- Catches and holds the folded arm of a drone, a round carbon tube of 30 mm, on top of the neighbouring arm's hinge.
- Datum: the hinge's flat top, z = 0; x outward along that arm, y across it.
- M3 threads lie under the top at x = -11.3 and +11.7, y = 0.
- The flat is free from x = -19.3 to +19.7. It is only 9.5 mm wide, from y = -4.8 to +4.8; beyond that the hinge rounds off and falls away at 45 degrees, so whatever stands there overhangs.
- At rest the tube's axis passes through x = 0, y = -11, z = 21.3. For every 10 mm toward +y it moves 3.4 mm outward and 1.4 mm up.
- The tube arrives from outboard, moving inward and slightly down.
- On farm tracks it pulls outward with about 6 N. A hand must be able to free it without tools.
- Sun, rain, spray; thousands of snaps.
- 18,000 a year, six to a craft.

The tube comes in from outboard, so the hook is a C that opens outward, with a sprung finger over the top. The finger stands 2.9 mm in the tube's way, behind a sloping lead-in. I expect it to hold 18 to 35 N, well over the 6 N and still within a hand's pull; this is to be tested.

The C is 10 mm wide and 3 mm thick. Over that width the slanting tube shifts by 3.6 mm, so a round seat would bind at its edges. The seat is a slot instead, stretched along the shift at 22.5 degrees.

Glass-filled nylon gives a stiff spring in a small section. The mould parts across the C. A slide from below forms the screw holes and hollows the foot, which would otherwise be a thick lump that sinks. A 2.5 mm sole carries the two screws beside the C, where a key can reach them.

The part in CadQuery (millimetres):

```python
"""Arm hook."""

import cadquery as cq

DRAFT = 1
M3_CLEAR = 3.4
ARM_H = 31
HINGE_SCREWS = (259, 282)
TUBE_D = 30
HINGE_WALL = 3.5
HOOK_R, HOOK_Z, HOOK_Y, HOOK_W = 270.3, 40.3, -11, 10
HOOK_T = 3
HOOK_SKEW = 22.5
HOOK_SPREAD = 2.9
HOOK_BASE = 2.5
HOOK_DRAFT = 0.6
HINGE_TOP = ARM_H / 2 + HINGE_WALL

ACROSS_HOOK = cq.Plane((0, HOOK_Y, 0), (1, 0, 0), (0, -1, 0))


def across_slot(r, draft):
    return (
        cq.Workplane(ACROSS_HOOK)
        .center(0, HOOK_Z - HINGE_TOP)
        .slot2D(2 * HOOK_SPREAD + 2 * r, 2 * r, HOOK_SKEW)
        .extrude(HOOK_W / 2, taper=draft)
    )


def across_block(points, draft):
    return cq.Workplane(ACROSS_HOOK).polyline(points).close().extrude(HOOK_W / 2, taper=draft)


def hook_body():
    """A C round the folded tube, which crosses it aslant; the finger stands 2.9 mm inside the tube's way, behind a lead-in."""
    r = TUBE_D / 2 + 0.1
    half = (
        across_slot(r + HOOK_T, HOOK_DRAFT)
        .union(across_block([(-19, 0), (17.5, 0), (17.5, 8.5), (-15, 11.5)], HOOK_DRAFT))
        .union(across_block([(3.5, 33), (17, 33), (17, 40.3), (3.5, 40.5)], HOOK_DRAFT))
        .cut(across_slot(r, -HOOK_DRAFT))
        .cut(across_block([(-1, 5.3), (30, 9.7), (30, 45.4), (9, 34.7), (-1, 29.5)], -HOOK_DRAFT))
    )
    # to both sides of the parting
    return half.union(half.mirror("XZ", (0, HOOK_Y, 0)))


def hook_hollow():
    """Cores the foot out from below."""
    profile = (
        cq.Workplane(ACROSS_HOOK)
        .polyline([(-15.8, -1), (16, -1), (16, 5.1), (-2.7, 2.4), (-8, 2.9), (-13.6, 5.2)])
        .close()
        .extrude(2 * HOOK_W)
        .translate((0, HOOK_W, 0))
    )
    return (
        cq.Workplane("XY", origin=(-0.5, HOOK_Y, -1))
        .rect(31, 4.4)
        .extrude(10, taper=DRAFT)
        .intersect(profile)
    )


def make_arm_hook():
    base = (
        cq.Workplane("YZ", origin=(-15.5, HOOK_Y, 0))
        .polyline([(0, 0), (15.5, 0), (15.5, HOOK_BASE - 0.1), (0, HOOK_BASE + 0.06)])
        .close()
        .extrude(31.5)
    )
    screws = (
        cq.Workplane("XY")
        .pushPoints([(r - HOOK_R, 0) for r in HINGE_SCREWS])
        .circle(M3_CLEAR / 2)
        .extrude(HOOK_BASE + 1)
    )
    return hook_body().union(base).cut(screws).cut(hook_hollow())


result = make_arm_hook()
```
